- Clamping piece inside a sliding receiver on a camera gimbal: a bolt pushes it against the dovetail of the bar on which the receiver slides.
- Datum: the bar's centre plane x = 0 and top face z = 0; y along the bar.
- Bar's flank on this side: x = −16 at z = −1.7, going in at 45° to x = −13 at z = −4.7.
- Pocket in the receiver: back wall at x = −19, y = ±12.5 with 2.5 mm corner radii, roof at z = 0, open below at z = −6.5.
- M4 clamp bolt through the back wall at y = 0, z = −3.1, about 750 N.
- With the bar out, the piece must not fall from the pocket. For this the wall has a hole for an M2 × 8 screw at y = 6.5, z = −3.1; its head's seat is at x = −23.2.
- The bar's flank must not be dented.
- One per gimbal, 12,000 a year.

The cross-section is the same all along, so I saw the gib from a 6063-T6 extrusion and only drill it. Its 45 degree face lies flat on the bar's flank over 2.75 mm of height. The bolt's 750 N becomes about 1,060 N square to the flank; spread evenly on 78 mm² that would be 14 MPa, too little to dent the bar.

The bolt's line passes through the middle of that contact, but the flank also pushes the gib down. A dimple with a flat floor, 4.2 mm wide and 1.5 mm deep, takes the bolt's tip; a flat-bottomed drill makes it. It keeps the gib in place along the bar and stops the sloping flank from pushing it out below.

That downward push, up to 750 N, acts 3.1 mm in front of the bolt's first full thread, which holds the gib up: 2,330 N·mm. Against this the contact can counter only 1,060 N × 1.94 mm = 2,060 N·mm. The bolt's flat end bears on the floor with its lower edge and counters another 750 N × 1.5 mm = 1,130 N·mm. That makes 3,190 N·mm against 2,330 N·mm, and the face stays on the flank with less than 50 MPa at its upper edge.

On the conical floor that a common drill leaves, the tip would bear on the upper side of the cone, 1.5 mm above the bolt's line. Those 1,130 N·mm would then add to the tipping: 3,460 N·mm against 2,060 N·mm. The gib would lean until the M2 keeper screw jams in its hole, at about 3 degrees or less, which can bend the screw, and would press on the upper edge of the bar's flank alone, which can dent it.

The wall above the dimple is 0.8 mm at its thinnest. To break out there, the bolt would have to shear about 6 mm²: 125 MPa at the full 750 N, against about 150 MPa that 6063-T6 stands.

It is 20 mm long. The pocket's rounded corners leave exactly 20 mm of straight back wall, so square sawn ends fit without rounding. Behind the gib 0.3 mm stays free for opening.

The M2 keeper screw goes into a tapped hole beside the dimple. The gib is 4.1 mm thick there and the screw enters 3 mm, so it can't touch the bar. Under its head 0.5 mm of play lets the gib move.

The model, in CadQuery:

```python
"""Bar gib. Here the bar's top face lies at z = -82.5, not at 0 as in the brief; x and y are the same."""

import cadquery as cq

RAIL_HALF = 16
RAIL_FACE = 20
RAIL_EDGE = 18.3
DUCT_HALF = 13
BAR_TOP = -82.5
RECEIVER_BOTTOM = -89
GIB_L, BAR_GIB_BACK, BAR_LEVER_Z = 20, 18.7, -85.6
GIB_DIMPLE = (4.2, 1.5)  # width, depth; its floor is flat, so that the bolt's end keeps the gib from tipping
KEEPER_AT = 6.5
KEEPER_THREAD = (2, 5.8)  # diameter, depth; it runs out through the sloping face

BAR_EDGE_Z = BAR_TOP - (RAIL_FACE - RAIL_EDGE)  # top of the bar's flank; the gimbal's vertical arm has the same dovetail (RAIL_...), so the receiver fits either
CHANNEL_HALF = DUCT_HALF + 0.25
BAR_GIB = [(-CHANNEL_HALF, BAR_EDGE_Z - RAIL_HALF + CHANNEL_HALF), (-CHANNEL_HALF, RECEIVER_BOTTOM + 0.2), (-BAR_GIB_BACK, RECEIVER_BOTTOM + 0.2),
           (-BAR_GIB_BACK, BAR_TOP - 0.2),
           (-RAIL_HALF - 0.3, BAR_TOP - 0.2), (-RAIL_HALF - 0.3, BAR_EDGE_Z + 0.3)]

piece = cq.Workplane("XZ").polyline(BAR_GIB).close().extrude(GIB_L / 2, both=True)

back = cq.Workplane("YZ", origin=(-BAR_GIB_BACK, 0, BAR_LEVER_Z))
keeper_hole = back.center(KEEPER_AT, 0).circle(KEEPER_THREAD[0] / 2).extrude(KEEPER_THREAD[1])
dimple = back.circle(GIB_DIMPLE[0] / 2).extrude(GIB_DIMPLE[1])

result = piece.cut(keeper_hole).cut(dimple)
```
